- Slides sideways on an exoskeleton's yoke to set shoulder width, and carries the upright pivot of the arm's strut.
- Datum: the pivot's axis, at the tie rod's height.
- Yoke: flat face 22 in front, with a level rail 10 high and 3 proud at datum height. Two M5 screws, 26 apart, reach a nut plate that ends 7.5 inside that face. The yoke's top bar lies 32 to 38 up.
- Pivot pin: 12.30 seat; head 15 x 1.5 underneath.
- Strut foot: 12 up, on a 1 mm washer; 28 wide, reaching 10 in front of the axis. It must stop at 30 degrees each way.
- Tie rod: on a 6 mm shoulder screw, level, from behind. The shoulder is 20 long, with 14 taken by the eye and its spacers; M5 x 9.5 thread. The eye's centre is 30 behind the axis.
- Loads: 48 N m at the pivot, 0.94 kN from the rod.
- 300 a year.

48 N m through a 12 mm pin needs a long seat in strong metal. I mill the block from 7075 bar, 22 high round the pin, and press the pin into a 12.27 bore, with a recess for its head.

A groove 10.08 wide and 3.2 deep fits over the rail and stops the block from rolling. Against tipping forward, a heel 18 wide rises to 37 and bears on the yoke's top bar. Its lever over the screws is about 35 mm, so 48 N m pulls them with 1.4 kN, shared by two M5.

The back plate doubles as the strut's stop. At 30 degrees the strut's front corner reaches 14 sin 30 + 10 cos 30 = 15.7 mm, and that is where the plate's face lies.

The tail narrows to 16, which saves metal and leaves the screw heads open to a key. It ends 23 behind the pivot. There the shoulder screw enters a reamed seat by 6 mm, so its shoulder takes the bending and its thread doesn't.

CAD program (OpenSCAD, mm):

```openscad
// Carriage. Origin on the strut's pivot. The back plate stops the strut at both
// ends of its swing; its heel bears on the yoke's top bar.

$fn = 96;

CLEAR_5 = 5.5;  // ISO 273 clearance hole
COUNTERBORE = 9;  // for an ISO 4762 M5 head
LEAD = 0.4;  // lead-in chamfer
YOKE_TOP = 508;
RAIL_W = 10;
RAIL_H = 3;
STRUT_Y = -22;
ROD_Z = 470;
STRUT_W = 28;
STRUT_FACES = [-12, 10];
STRUT_SWING = 30;
CARRIAGE_W = 38;
CARRIAGE_PITCH = 26;
SHELF_H = 22;
HEEL_T = 5;
TAIL = 23;
TAIL_HALF = 8;
TAIL_ROOT = -8;
EYE_D = 6;
EYE_SEAT = 6.8;
PIN_SEAT = 12.27;
PIN_HEAD = 15;
PIN_HEAD_T = 1.5;
HEAD_ROOM = PIN_HEAD + 0.5;

CARRIAGE_STOP = STRUT_W / 2 * sin(STRUT_SWING) + STRUT_FACES[1] * cos(STRUT_SWING);
GROOVE_HALF = RAIL_W / 2 + 0.04;
GROOVE_DEPTH = RAIL_H + 0.2;

half = CARRIAGE_W / 2;
face = -STRUT_Y;
eps = 0.01;

// The corners of a symmetric outline from those of its right half.
function mirrored(right) = concat(
    right,
    [for (i = [len(right) - 1:-1:0]) [-right[i][0], right[i][1], right[i][2]]]
);

function unit(v) = v / norm(v);

// The points of the arc that rounds corner p, between its neighbours a and b.
function rounded(a, p, b, r) =
    let (
        u = unit(a - p),
        v = unit(b - p),
        h = acos(u * v) / 2,
        c = p + unit(u + v) * r / sin(h),
        t = p + u * r / tan(h) - c,
        start = atan2(t[1], t[0]),
        turn = (180 - 2 * h) * sign(cross(-u, v)),
        n = ceil($fn * abs(turn) / 360)
    )
    [for (i = [0:n]) c + r * [cos(start + turn * i / n), sin(start + turn * i / n)]];

// A polygon; the third number of a corner is its radius.
module outline(corners) {
    n = len(corners);
    xy = [for (c = corners) [c[0], c[1]]];
    polygon([
        for (i = [0:n - 1])
            each corners[i][2] == 0
                ? [xy[i]]
                : rounded(xy[(i + n - 1) % n], xy[i], xy[(i + 1) % n], corners[i][2])
    ]);
}

// Extrudes a sketch in (x, z) along y.
module prism_y(start, end) {
    translate([0, end, 0])
        rotate([90, 0, 0])
            linear_extrude(end - start)
                children();
}

module hole_y(d, start, end, x = 0) {
    prism_y(start, end)
        translate([x, 0])
            circle(d = d);
}

// Takes the eye screw's shoulder; the thread lies behind it, where nothing bends.
module eye_seat() {
    hole_y(EYE_D, -TAIL - eps, EYE_SEAT - TAIL);
    hole_y(EYE_D - 0.2, -TAIL - eps, EYE_SEAT + 0.7 - TAIL);  // the reamer's run-out
    hole_y(5, -TAIL - eps, 0);
}

module back_plate() {
    difference() {
        prism_y(CARRIAGE_STOP, face)
            outline(mirrored([
                [half, -SHELF_H / 2, 1],
                [half, SHELF_H / 2 + 3, 3],
                [9, 23, 10],
                [9, YOKE_TOP - ROD_Z - 1, 3]
            ]));
        translate([-half, CARRIAGE_STOP - eps, 28])
            cube([CARRIAGE_W, face - HEEL_T - CARRIAGE_STOP + eps, YOKE_TOP - ROD_Z - 28]);
    }
}

// For the yoke's rail, with a lead-in on both edges.
module groove() {
    rotate([90, 0, 90])
        linear_extrude(CARRIAGE_W + 2 * eps, center = true)
            polygon([
                [face - GROOVE_DEPTH, -GROOVE_HALF],
                [face - LEAD, -GROOVE_HALF],
                [face + eps, -GROOVE_HALF - LEAD - eps],
                [face + eps, GROOVE_HALF + LEAD + eps],
                [face - LEAD, GROOVE_HALF],
                [face - GROOVE_DEPTH, GROOVE_HALF]
            ]);
}

module carriage() {
    difference() {
        union() {
            back_plate();
            prism_y(-TAIL, face)
                outline(mirrored([[half, -SHELF_H / 2, 1], [half, SHELF_H / 2, 0]]));
        }

        groove();

        // both sides of the tail
        for (s = [0, 1])
            mirror([s, 0, 0])
                translate([TAIL_HALF, -TAIL - eps, -SHELF_H / 2 - eps])
                    cube([half - TAIL_HALF + eps, TAIL + TAIL_ROOT + eps, SHELF_H + 2 * eps]);

        // pin
        cylinder(d = PIN_SEAT, h = SHELF_H + 2 * eps, center = true);
        translate([0, 0, -SHELF_H / 2 - eps])
            cylinder(d = HEAD_ROOM, h = PIN_HEAD_T + eps);

        // screws
        for (x = [-CARRIAGE_PITCH / 2, CARRIAGE_PITCH / 2]) {
            hole_y(CLEAR_5, -TAIL - eps, face + eps, x);
            hole_y(COUNTERBORE, -TAIL - eps, face - 22.5, x);
        }

        eye_seat();
    }
}

carriage();
```
